Sweat and damp air must not reach the winding of this stator, and its coils must not shift at 5 N m peak torque. Measured from the core's front face, the core runs back 14.7 mm and the end turns nearly 4 mm further. A rim 85 mm in diameter, from 0.4 mm ahead to 16 mm behind, has to stay clean as the housing seat; the housing narrows to 83 mm behind it and has 5 mm of free depth there. A rotor 61 mm across turns in the 62 mm bore. At the front, a circuit board, 62.6 to 81.4 mm in diameter, has its upper face at 7 mm, and that face must stay solderable. Sensors below the board reach in to a 31.55 mm radius. The winding runs at up to 110 °C, and 5,000 stators are sealed each year.

A thermoset is needed: it flows between fine wires and doesn't soften at 110 °C. Bakelite would miss the need for a seal: a phenolic gives off water as it cures, and without moulding pressure that leaves pores for damp to enter. The material is therefore a filled epoxy casting resin, which gives off no water as it cures. Its glass transition is at least 130 °C, 20 °C above the hottest winding. The epoxy is fed in from below under vacuum, so that air leaves the slots, and then cured and turned to size.

The bore is 62 mm, level with the teeth. That keeps 0.5 mm to the rotor and 0.55 mm of resin over the sensors. The outside is 82.2 mm, which passes the housing's 83 mm with 0.4 mm a side. The rear face lies 19.3 mm back, about 0.7 mm beyond the end turns and within the free depth.

At the front the resin ends flush with the board and holds it in a rim 0.4 mm wide outside and 0.3 mm inside. A collar 0.3 mm thick stays on the rim's front face, with a 0.4 mm root radius. The resin in the slots joins both end rings into one piece, so neither can come loose.

The model, in CadQuery:

```python
"""Potting, of filled epoxy casting resin with a glass transition of at least 130 degrees C."""

import math
import cadquery as cq

RIM_D = 85  # housing seat, ISO 286 h7
LENGTH = 27.3
BORE_D = 62
TEETH = 24
TOOTH_PITCH = 360 / TEETH
SLOT_OPENING = 2.5
LAMINATIONS = 42
LAMINATION_T = 0.35
STACK = LAMINATIONS * LAMINATION_T
STEM_W = 3.8
TIP_BACK = 31.9  # from the axis along a tooth, to the back of its tip
SLOT_FLOOR = 40.07  # from the axis along a tooth, to the yoke
SLOT_CORNER_R = 0.4
TIP_CORNER_R = 0.2
KEY_HOLES, KEY_HOLE_W, KEY_R = 6, 1.2, 40.1  # in the roots of teeth, for the stacking pins and then the caps' pegs
SLEEVE_BORE_D = 83.4
CORE_D = SLEEVE_BORE_D - 0.08  # leaves the bond line
SLEEVE_FRONT = 0.4
SLEEVE_REAR = -16
SLEEVE_EDGE = 0.2
SLEEVE_LEAD_IN = 0.3  # for the stack at the front, and into the host's housing at the rear
LINER_T = 0.15
LINER_CUFF = 0.5  # past each end of the stack, into the caps
CAP_D, CAP_BORE_D = 81.75, 80  # the ring behind the coils
CAP_H = 3  # of the ring and the guards
CAP_DRAFT = 0.5  # degrees
CAP_WALL = (CAP_D - CAP_BORE_D) / 2
CAP_PLAY = 0.05  # a side, at the liners, the pegs and the latches
REBATE = LINER_CUFF + 0.1  # takes the liners' cuffs
FORMER_R = STEM_W / 2 + LINER_T  # the half-round back of a finger, flush with the liners
FORMER_Z = 0.15  # its centre over the stack
GUARD_AT, GUARD_T, GUARD_W = 32.15, 0.9, 5.7  # keeps the end turns from the bore
PEG_L, PEG_LEAD_IN = 1.5, 0.3
POSTS, POST_AT, POST_T, POST_W = 8, 40.25, 1.1, 3  # over slots, to carry the board's outer edge
FIRST_POST_ANGLE = 30  # keeps the posts off the gates' pockets and the thermistor
INNER_POST_ANGLES = (22.5, 262.5, 322.5)  # these guards, and those beside the latches, rise to its inner edge
FORK_LEAD_IN = 0.4
GATE_ANGLES = (90, 270)  # over two slots
GATE_POCKET_W, GATE_POCKET_DEPTH = 2.3, 0.5  # keeps a gate's stub inside the ring's outline, clear of the sleeve's lip and under the resin
GATE_AT = CAP_D / 2 - GATE_POCKET_DEPTH
GATE_PAD_W = 3  # stands between two coils, and keeps the ring's wall behind a pocket
GATE_FLANK, GATE_FLARE = 45, 1  # degrees, and the length along the radius, of the sides of pad and pocket
WIRE_D = 0.78
WIRE_PITCH = 0.8
NESTING = WIRE_PITCH * math.sin(math.radians(60))  # the second layer lies in the grooves of the first
WIRE_BEND_R = 0.8
TURNS = 15.5  # the half turn brings the link between two neighbouring coils to the rear, away from the latches
FIRST_LAYER = 9  # turns
FIRST_TURN = SLOT_FLOOR - LINER_T - (FIRST_LAYER - 0.5) * WIRE_PITCH  # from the axis along a tooth
COIL_HALF = FORMER_R + WIRE_PITCH / 2
CROWN = FORMER_Z + COIL_HALF + WIRE_PITCH  # of the second layer's end turns, to the wire's middle
VALLEY_Z, VALLEY_ASIDE = 3.1, 0.6  # a wire runs outward between two coils at this height, and this far beside the slot's middle
VALLEY_R = 35  # a track inside this radius is reached without such a run
TRACK_Z = 4.8  # crossovers and leads run side by side at this height, each on a track of its own
TRACK_EASE = 3  # degrees of straight at each end of a crossover
SLEEVING_D = 1.3
SLEEVING_START = 1  # before a lead rises from the valley
PAIRS = 4
PHASES = {"A": (300, -1, 34.3, (310.5, 21)), "B": (270, 1, 35.9, (271, 0.5)), "C": (240, -1, 39, (253, 327))}  # slot, sense, track, pads
BOARD_D = 81.4
BOARD_BORE_D = 62.6
BOARD_T = 1.2
BOARD_TOP = 7
BOARD_SEAT = BOARD_TOP - BOARD_T
FLAT_ANGLE, FLAT_AT = 67.5, 40.25
NOTCH_ANGLES, NOTCH_R = (119, 195), 0.9
PAD_R = 37.4
HALL_ANGLES = (210, 150, 90)
HALL_R = 32.3
NTC_ANGLE = 241
NTC_R = 39.4
MOUND_H = 1
WIRE_TIP = 0.6  # a winding's end stands this far into its mound
HALL_CASE = (1.5, 4.1, 3)  # TO-92S: thick, wide, high, with its leads in the middle plane
HALL_BEVEL = 0.7
HALL_FOOT = BOARD_SEAT - HALL_CASE[2]
BEAD = (3, 1.1, 1.6)  # long, thick, high
BEAD_FOOT = 2.3  # over the stack
RESIN_D = 82.2
RESIN_REAR = BOARD_TOP + MOUND_H - LENGTH
RESIN_EDGE_R = 0.8  # far end
RESIN_ROOT_R = 0.4
COLLAR_T = 0.3  # of the resin that is left on the sleeve's front face
COIL_PLAY, WIRE_PLAY = 0.1, 0.01  # round a coil, and round a single wire, in the resin
LINER_PLAY = 0.01


def turned(angle, x, y=0, z=0):
    """The point (x, y, z), turned about the motor's axis."""
    c, s = math.cos(math.radians(angle)), math.sin(math.radians(angle))
    return cq.Vector(x * c - y * s, x * s + y * c, z)


def on_tooth(along, aside):
    """A point of the slot that lies on +X, measured along and aside from the tooth on its clockwise side."""
    point = turned(-TOOTH_PITCH / 2, along, aside)
    return point.x, point.y


def ring_places(radius, angles):
    return [cq.Location((0, 0, 0), (0, 0, 1), angle) * cq.Location((radius, 0, 0)) for angle in angles]


def placed(part, places):
    """Copies of a part, one at each place."""
    return cq.Workplane().newObject([part.val().moved(place) for place in places])


def tooth_angles(count):
    """That many teeth, evenly spaced."""
    return [TOOTH_PITCH / 2 + k * 360 / count for k in range(count)]


def slot_wall():
    """Corners of a slot's clockwise half, from behind the tooth tip to the middle of the floor."""
    return [on_tooth(TIP_BACK, STEM_W / 2), on_tooth(SLOT_FLOOR, STEM_W / 2), (SLOT_FLOOR / math.cos(math.radians(TOOTH_PITCH / 2)), 0)]


def slot_outline():
    """Corners (x, y, radius) of a slot's punch, which runs on into the bore."""
    lean = math.radians(TOOTH_PITCH / 2)
    neck = (TIP_BACK - SLOT_OPENING / 2 * math.sin(lean)) / math.cos(lean)
    half = [(BORE_D / 2 - 1, -SLOT_OPENING / 2, TIP_CORNER_R), (neck, -SLOT_OPENING / 2, TIP_CORNER_R), *[(x, y, SLOT_CORNER_R) for x, y in slot_wall()]]
    return half + [(x, -y, r) for x, y, r in half[-2::-1]]


def slotted_core():
    corners = slot_outline()
    slot = cq.Sketch().polygon([corner[:2] for corner in corners + corners[:1]])
    for x, y, radius in corners:
        slot = slot.reset().vertices(cq.selectors.NearestToPointSelector((x, y, 0))).fillet(radius)
    punch = cq.Workplane().placeSketch(slot.reset()).extrude(-STACK)
    slots = placed(punch, ring_places(0, [k * TOOTH_PITCH for k in range(TEETH)]))
    return cq.Workplane().circle(CORE_D / 2).extrude(-STACK).cut(slots)


def hall_case_outline(z):
    """A TO-92S case seen along its leads; its bevelled face looks at the rotor."""
    x, y = HALL_CASE[0] / 2, HALL_CASE[1] / 2
    return (
        cq.Workplane(origin=(0, 0, z))
        .polyline([(HALL_BEVEL - x, -y), (x, -y), (x, y), (HALL_BEVEL - x, y), (-x, y - HALL_BEVEL), (-x, HALL_BEVEL - y)])
        .close()
    )


def cap_finger():
    """Covers the end of the tooth along +X: a foot between the liners' cuffs, and a half-round former that overhangs them and carries the end turns."""
    foot = STEM_W / 2 - CAP_PLAY
    former = math.sqrt(FORMER_R**2 - (REBATE - FORMER_Z) ** 2)
    return (
        cq.Workplane("YZ", origin=(TIP_BACK, 0, 0))
        .moveTo(-foot, 0)
        .lineTo(foot, 0)
        .lineTo(foot, REBATE)
        .lineTo(former, REBATE)
        .threePointArc((0, FORMER_Z + FORMER_R), (-former, REBATE))
        .lineTo(-foot, REBATE)
        .close()
        .extrude(KEY_R + KEY_HOLE_W / 2 - TIP_BACK)
    )


def cap_upstand(at, thick, wide, height):
    """A drafted wall that stands across +X."""
    return cq.Workplane(origin=(at, 0, REBATE)).rect(thick, wide).extrude(height - REBATE, taper=CAP_DRAFT)


def gate_wedge(at, wide, draft):
    """A wedge as high as the ring. Its narrow face stands across +X, and its sides flare outward."""
    narrow = wide / 2
    broad = narrow + GATE_FLARE / math.tan(math.radians(GATE_FLANK))
    return (
        cq.Workplane(origin=(0, 0, REBATE))
        .polyline([(at, -narrow), (at + GATE_FLARE, -broad), (at + GATE_FLARE, broad), (at, narrow)])
        .close()
        .extrude(CAP_H - REBATE, taper=draft)
    )


def make_rear_cap():
    """Insulates and rounds the ends of the teeth, and shuts the liners in. It is pegged to the stack, and its ring stands clear of the liners' cuffs"""
    peg = cq.Workplane().circle(KEY_HOLE_W / 2 - CAP_PLAY).extrude(-PEG_L).faces("<Z").chamfer(PEG_LEAD_IN)
    teeth = ring_places(0, tooth_angles(TEETH))
    gates = ring_places(0, GATE_ANGLES)
    draft = (CAP_H - REBATE) * math.tan(math.radians(CAP_DRAFT))
    ring = (
        cq.Workplane("XZ")
        .polyline([(CAP_BORE_D / 2, REBATE), (CAP_D / 2, REBATE), (CAP_D / 2 - draft, CAP_H), (CAP_BORE_D / 2 + draft, CAP_H)])
        .close()
        .revolve(360, (0, 0, 0), (0, 1, 0))
    )
    return (
        ring.union(placed(cap_finger(), teeth))
        .union(placed(cap_upstand(GUARD_AT, GUARD_T, GUARD_W, CAP_H), teeth))
        .union(placed(peg, ring_places(KEY_R, tooth_angles(KEY_HOLES))))
        .union(placed(gate_wedge(GATE_AT - CAP_WALL, GATE_PAD_W, CAP_DRAFT), gates))
        .cut(placed(gate_wedge(GATE_AT, GATE_POCKET_W, -CAP_DRAFT), gates))
    )


def latch_seat():
    """The room of a latch between two posts, with a lead-in at its mouth."""
    sections = [
        hall_case_outline(z).offset2D(play, "intersection").val()
        for z, play in ((HALL_FOOT - FORK_LEAD_IN, CAP_PLAY), (BOARD_SEAT - FORK_LEAD_IN, 2 * CAP_PLAY), (BOARD_SEAT, FORK_LEAD_IN))
    ]
    return cq.Workplane(obj=cq.Solid.makeLoft(sections, True))


def make_front_cap(rear_cap):
    """The rear cap's shape, with posts that seat the board. Three pairs of them are forks, which centre and clock the latches, and with them the board"""
    forks = [angle + way * TOOTH_PITCH / 2 for angle in HALL_ANGLES for way in (-1, 1)]
    posts = [FIRST_POST_ANGLE + k * 360 / POSTS for k in range(POSTS)]
    return (
        rear_cap.union(placed(cap_upstand(POST_AT, POST_T, POST_W, BOARD_SEAT), ring_places(0, posts)))
        .union(placed(cap_upstand(GUARD_AT, GUARD_T, GUARD_W, BOARD_SEAT), ring_places(0, [*forks, *INNER_POST_ANGLES])))
        .cut(placed(latch_seat(), HALL_PLACES))
    )


def raised(point, z):
    return cq.Vector(point.x, point.y, z)


def bearing(point):
    return math.degrees(math.atan2(point.y, point.x))


def bend(before, corner, after, radius=WIRE_BEND_R):
    into, out = (corner - before).normalized(), (after - corner).normalized()
    setback = radius * math.tan(into.getAngle(out) / 2)
    return cq.Edge.makeTangentArc(corner - into * setback, into, corner + out * setback)


def bent_run(*corners, radius=WIRE_BEND_R):
    """Start, bends and end of a wire, straight from bend to bend."""
    return corners[0], [bend(*three, radius) for three in zip(corners, corners[1:], corners[2:])], corners[-1]


def coil_wires(tooth, side):
    """Where a coil's wires lie in the slots: along that side of the tooth and back along the other, outward in the first layer and inward in the second."""
    first = [(k // 2, COIL_HALF) for k in range(2 * FIRST_LAYER)]
    second = [(FIRST_LAYER - 1.5 - (k + 1) // 2, COIL_HALF + NESTING) for k in range(round(2 * TURNS) - len(first))]
    return [turned(tooth, FIRST_TURN + seat * WIRE_PITCH, side * (-1) ** k * aside) for k, (seat, aside) in enumerate(first + second)]


def pair_link(start, end):
    """From a coil to its neighbour, at the rear, over the first layer of one of the two."""
    return bent_run(raised(start, -STACK), raised(start, -STACK - CROWN), raised(end, -STACK - CROWN), raised(end, -STACK), radius=COIL_HALF)


def way_out(wire, radius):
    """Corners from a coil's end to the track of that radius: along the valley, under the tracks before it, and up."""
    slot = round(bearing(wire) / TOOTH_PITCH) * TOOTH_PITCH
    foot = turned(slot, radius, math.copysign(VALLEY_ASIDE, bearing(wire) - slot), VALLEY_Z)
    return [wire, raised(wire, VALLEY_Z), *[foot] * (radius > VALLEY_R), raised(foot, TRACK_Z)]


def crossover(start, end, radius):
    """From one pair of coils to the next, clockwise round the ring."""
    leave, arrive = way_out(start, radius), way_out(end, radius)
    half = (bearing(leave[-1]) - bearing(arrive[-1])) % 360 / 2
    middle = turned(bearing(leave[-1]) - half, radius / math.cos(math.radians(half - TRACK_EASE)), 0, TRACK_Z)
    _, rise, _ = bent_run(*leave, middle)
    _, fall, _ = bent_run(middle, *arrive[::-1])
    return start, [*rise, bend(leave[-1], middle, arrive[-1], radius), *fall], end


def lead_corners(wire, pad):
    """From a coil's end up through its pad in the board; it rises straight from the valley if the pad is near."""
    *valley, top = way_out(wire, PAD_R)
    under = turned(pad, PAD_R, 0, TRACK_Z)
    return [*valley, *[top] * ((top - under).Length > 2 * WIRE_BEND_R), under, raised(under, BOARD_TOP + WIRE_TIP)]


def phase_layout(name):
    """A phase's eight coils, and the nine runs before, between and after them."""
    first_slot, sense, track, pads = PHASES[name]
    coils = []
    for pair in range(PAIRS):
        slot, side = first_slot - pair * 360 / PAIRS, sense * (-1) ** pair
        coils += [coil_wires(slot + TOOTH_PITCH / 2, side), coil_wires(slot - TOOTH_PITCH / 2, side)]
    between = [crossover(before[-1], after[0], track) if k % 2 else pair_link(before[-1], after[0])
               for k, (before, after) in enumerate(zip(coils, coils[1:]))]
    return coils, [bent_run(*lead_corners(coils[0][0], pads[0])[::-1]), *between, bent_run(*lead_corners(coils[-1][-1], pads[1]))]


def sleeving_run(name, end):
    """The part of a phase's first (0) or last (1) lead that is sleeved: from the valley to the board."""
    coils, _ = phase_layout(name)
    pads = PHASES[name][-1]
    _, mouth, foot, *rest, tip = lead_corners(coils[-end][-end], pads[end])
    return bent_run(foot + (mouth - foot).normalized() * SLEEVING_START, foot, *rest, raised(tip, BOARD_SEAT))


def round_wire(run, diameter):
    start, bends, end = run
    straights = [
        cq.Edge.makeLine(a, b)
        for a, b in zip([start, *[arc.endPoint() for arc in bends]], [*[arc.startPoint() for arc in bends], end])
    ]
    path = cq.Wire.assembleEdges([edge for both in zip(straights, bends) for edge in both] + straights[-1:])
    section = cq.Wire.makeCircle(diameter / 2, start, straights[0].tangentAt(0))
    return cq.Workplane(obj=section).toPending().sweep(path, transition="transformed", clean=False)


HALL_PLACES = ring_places(HALL_R, HALL_ANGLES)
NTC_PLACE, = ring_places(NTC_R, [NTC_ANGLE])
REAR_CAP_PLACE = (
    cq.Location((0, 0, -STACK))
    * cq.Location((0, 0, 0), (0, 0, 1), TOOTH_PITCH)
    * cq.Location((0, 0, 0), (1, 0, 0), 180)
)
NOTCH_PLACES = ring_places(BOARD_BORE_D / 2, NOTCH_ANGLES)


def make_board():
    flat = cq.Workplane(origin=(0, 0, BOARD_SEAT)).center(BOARD_D / 4, 0).rect(BOARD_D / 2, BOARD_D).extrude(BOARD_T)
    notch = cq.Workplane(origin=(0, 0, BOARD_SEAT)).circle(NOTCH_R).extrude(BOARD_T)
    return (
        cq.Workplane(origin=(0, 0, BOARD_SEAT))
        .circle(BOARD_D / 2)
        .circle(BOARD_BORE_D / 2)
        .extrude(BOARD_T)
        .cut(placed(flat, ring_places(FLAT_AT, [FLAT_ANGLE])))
        .cut(placed(notch, NOTCH_PLACES))
    )


def coil_room():
    """The room of one coil and of the liners' walls on the tooth along +X, taken as filled by two whole layers. At the front it is square where the wires rise"""
    margin = WIRE_D / 2 + COIL_PLAY
    wide = 2 * (COIL_HALF + NESTING + margin)
    depth = SLOT_FLOOR - TIP_BACK
    front = cq.Workplane(origin=(TIP_BACK, 0, 0)).box(depth, wide, CAP_H, centered=(False, True, False))
    tips = cq.Workplane(origin=(TIP_BACK, 0, -STACK / 2)).box(2 * TIP_CORNER_R, 2 * (COIL_HALF + margin), STACK)
    return (
        cq.Workplane("YZ", origin=(TIP_BACK, 0, -STACK / 2))
        .slot2D(STACK + 2 * (CROWN + margin), wide, 90)
        .extrude(depth)
        .union(front)
        .union(tips)
    )


def resin_blank():
    """The resin's outline as turned. It leaves a collar on the sleeve's front face, and a narrow rim round both edges of the board."""
    bore, outside = BORE_D / 2, RESIN_D / 2
    edge, collar = RIM_D / 2 - SLEEVE_EDGE, SLEEVE_FRONT + COLLAR_T
    return (
        cq.Workplane("XZ")
        .moveTo(bore + RESIN_EDGE_R, RESIN_REAR)
        .lineTo(outside - RESIN_EDGE_R, RESIN_REAR)
        .tangentArcPoint((RESIN_EDGE_R, RESIN_EDGE_R))
        .lineTo(outside, SLEEVE_REAR)
        .lineTo(CAP_D / 2, SLEEVE_REAR)
        .lineTo(CAP_D / 2, 0)
        .lineTo(SLEEVE_BORE_D / 2, 0)
        .lineTo(SLEEVE_BORE_D / 2, SLEEVE_FRONT - SLEEVE_LEAD_IN)
        .lineTo(SLEEVE_BORE_D / 2 + SLEEVE_LEAD_IN, SLEEVE_FRONT)
        .lineTo(edge, SLEEVE_FRONT)
        .lineTo(edge, collar)
        .lineTo(outside + RESIN_ROOT_R, collar)
        .tangentArcPoint((-RESIN_ROOT_R, RESIN_ROOT_R))
        .lineTo(outside, BOARD_TOP)
        .lineTo(bore, BOARD_TOP)
        .lineTo(bore, RESIN_REAR + RESIN_EDGE_R)
        .tangentArcPoint((RESIN_EDGE_R, -RESIN_EDGE_R))
        .close()
        .revolve(360, (0, 0, 0), (0, 1, 0))
        .cut(make_board())
    )


def make_potting():
    rear_cap = make_rear_cap()
    liner_floor = SLOT_FLOOR - LINER_T - LINER_PLAY
    ring_room = (  # one room for the liners' floors and the caps' rings
        cq.Workplane(origin=(0, 0, CAP_H))
        .circle(CAP_D / 2 + CAP_PLAY)
        .polygon(TEETH, 2 * liner_floor / math.cos(math.pi / TEETH))
        .extrude(-STACK - 2 * CAP_H)
    )
    wires = [round_wire(run, WIRE_D + 2 * WIRE_PLAY).val() for name in PHASES for run in phase_layout(name)[1]]
    sleevings = [round_wire(sleeving_run(name, end), SLEEVING_D).val() for name in PHASES for end in (0, 1)]
    hall_case = hall_case_outline(HALL_FOOT).extrude(HALL_CASE[2])
    bead = cq.Workplane(origin=(0, 0, BEAD_FOOT)).slot2D(*BEAD[:2], 90).extrude(BOARD_SEAT - BEAD_FOOT)
    return (
        resin_blank()
        .cut(slotted_core())
        .cut(ring_room)
        .cut(placed(coil_room(), ring_places(0, tooth_angles(TEETH))))
        .cut(make_front_cap(rear_cap))
        .cut(placed(rear_cap, [REAR_CAP_PLACE]))
        .cut(cq.Workplane().newObject(wires))
        .cut(cq.Workplane().newObject(sleevings))
        .cut(placed(hall_case, HALL_PLACES))
        .cut(placed(bead, [NTC_PLACE]))
    )


result = make_potting()
```
